- Closes the top of the bearing housing in an upright shredder rotor, holds the upper bearing down, and keeps paper dust out together with a turning shield above it.
- Datum: the shaft's axis and the housing's top face.
- Housing: 120 mm outside, 90 mm bore. The 6210 bearing's top lies 2 mm below the face. Its outer ring is 5 mm wide radially, and only that ring may be touched.
- Shaft: 60 mm across here, turning at 2,263 rpm.
- Shield: its underside is 6 mm above the face. It has two grooves, 4 mm wide and 4 mm deep, at radii 35.5 and 43.5 mm. Grease is fed in beside the shaft, just under it.
- The bearing has 0.2 mm of end play. Nothing may rub.
- For assembly, housing and cap pass through a 124 mm ring.
- The rotor's weight rests on the housing; the cap only stops it from lifting.
- Quantity: 150 a year.

Cap and shield form a greased labyrinth, which seals without contact and so doesn't wear. The cap is turned from S355 hollow bar in two chuckings, since all its working faces are round; the groove between the ribs, 5 mm wide, is turned too, with a face-grooving tool. Only the screw holes are drilled and countersunk.

- **Ribs:** two, 3 mm wide and 4 mm high, stand in the shield's grooves with 0.5 mm at each side and 1 mm above. The plate is 5 mm thick and leaves the same 1 mm under the shield, five times the bearing's end play.
- **Bore:** 61 mm, 0.5 mm clear of the shaft all round.
- **Spigot:** 2 mm deep, 89.9 mm outside and 82 mm inside. It centres the cap in the housing and presses on the outer ring only.
- **Screws:** six countersunk M5 at radius 52.5 mm, in the middle of the housing's wall. Sunk heads stay out of the 1 mm gap.
- **Outside:** 120 mm, flush with the housing, so it passes the 124 mm ring.

The model, in FreeCAD:

```python
"""Bearing cap."""

import math
import FreeCAD as App
import Part
from FreeCAD import Vector

HOUSING_D = 120
CAP_T = 5
CAP_SPIGOT = (82, 2)
CAP_BOLT_R = 52.5
MAZE_RADII = (35.5, 43.5)
MAZE_RIB = (3, 4)
MAZE_PLAY = 0.5
UPPER_BEARING = (50, 90, 20)
NECK_D = 60
SLEEVE_PLAY = 0.1
M5_CLEAR = 5.5
M5_SINK = 11.2


def sin(degrees):
    return math.sin(math.radians(degrees))


def cos(degrees):
    return math.cos(math.radians(degrees))


def ring(inner, outer, height, z=0):
    base = Vector(0, 0, z)
    return Part.makeCylinder(outer, height, base).cut(Part.makeCylinder(inner, height, base))


def six_round(radius):
    return [(radius * cos(a), radius * sin(a)) for a in range(0, 360, 60)]


CAP_BOLTS = six_round(CAP_BOLT_R)


def countersink(size, hole):
    """For an ISO 10642 screw."""
    depth = (size - hole) / 2
    head = Part.makeCone(hole / 2, size / 2, depth, Vector(0, 0, -depth))
    shank = Part.makeCylinder(hole / 2, 20 - depth, Vector(0, 0, -20))
    return head.fuse(shank)


cap = ring(NECK_D / 2 + MAZE_PLAY, HOUSING_D / 2, CAP_T)
spigot = ring(CAP_SPIGOT[0] / 2, (UPPER_BEARING[1] - SLEEVE_PLAY) / 2, CAP_SPIGOT[1], -CAP_SPIGOT[1])
ribs = [ring(r - MAZE_RIB[0] / 2, r + MAZE_RIB[0] / 2, MAZE_RIB[1], CAP_T) for r in MAZE_RADII]
cap = cap.multiFuse([spigot] + ribs).removeSplitter()

screw = countersink(M5_SINK, M5_CLEAR)
for x, y in CAP_BOLTS:
    cap = cap.cut(screw.translated(Vector(x, y, CAP_T)))

result = cap
Part.show(result)
```
